Live 52 V busbars on a drone's power deck lie under a moulded housing, and this gasket keeps rain and wash water out between the two. The housing's rim is 2 mm wide and follows a rectangle of 314 x 123 mm with 7 mm outside corners, flush with the deck's edge; four feet inside it land on the deck and hold the rim 1 mm above it, the nearest of them 8 mm in from the edge. The housing comes off for repairs and must seal again afterwards, the deck isn't perfectly flat, and 300 are needed a year.

With feet that fix the gap at 1 mm, the gasket only has to be watertight, soft and a little too thick. Closed-cell EPDM foam 1.5 mm thick is squeezed by a third; open-cell foam would let water soak through to the busbars. That takes up an uneven deck without bowing the housing, and the foam springs back when the housing is lifted off.

The ring follows the deck's outline, 314 x 123 mm with 7 mm corners, and is 4.5 mm wide. The 2 mm rim sits along its outer edge, so 2.5 mm remains inside where a housing that goes back slightly out of place moves inward. On the opposite side its rim moves off the foam by as much, but the housing's M5 screws have only 0.25 mm of play to each side in the deck's 5.5 mm holes, so about 1.75 mm of the rim still bears there. The nearest foot is still more than 3 mm away and can't ride up on the foam.

It is cut by laser from sheet in one piece, so there is no joint at which water could enter, and 300 a year need no die. It is glued to the deck, and stays there when the housing is removed.

The model, in build123d:

```python
"""Rear gasket."""

from build123d import *

ARM_Z = 570
RAIL_X = 157
RAIL_H = 70
RAIL_TOP = ARM_Z + RAIL_H / 2
SHELL_ROUND = 7
REAR_LUMPS = [
    [(RAIL_X, 0, RAIL_TOP, 0, 3), (155, 0, 638, 0, 52), (0, 203, RAIL_TOP, -90, 3), (0, 326, RAIL_TOP, 90, 1.5), (0, 0, 662, 0, 90), (0, 0, 570, 0, -90)],
    [(120, 0, 668, 0, 25), (0, 258, 668, -90, 50), (0, 323, RAIL_TOP, 90, 4), (0, 0, 669, 0, 90), (0, 0, 632, 0, -90)],
]
FOAM_T = 1.5


def outline(points):
    """A face through corners (x, y) or (x, y, radius)."""
    with BuildSketch(mode=Mode.PRIVATE) as sketch:
        area = sum(a[0] * b[1] - a[1] * b[0] for a, b in zip(points, [*points[1:], points[0]]))
        Polygon(*[p[:2] for p in (points if area > 0 else points[::-1])], align=None)
        for x, y, radius in (p for p in points if len(p) > 2):
            fillet(sketch.vertices().sort_by_distance((x, y, 0))[0], radius)
    return sketch.sketch


def prism(points, start, end, plane=Plane.XY, mode=Mode.ADD):
    """An outline on a plane, extruded from start to end along the plane's normal."""
    extrude(plane.offset(start) * outline(points), end - start, dir=plane.z_dir, mode=mode)


def oblong(x0, x1, y0, y1, *radius):
    return [(x0, y0, *radius), (x1, y0, *radius), (x1, y1, *radius), (x0, y1, *radius)]


def deck_outline(inset=0):
    """The rear housing's footprint."""
    front, back = (facet[1] for facet in REAR_LUMPS[0][2:4])
    return oblong(inset - RAIL_X, RAIL_X - inset, front + inset, back - inset, SHELL_ROUND - inset)


with BuildPart() as part:
    prism(deck_outline(), 0, FOAM_T)
    prism(deck_outline(4.5), 0, FOAM_T, mode=Mode.SUBTRACT)

result = part.part
```
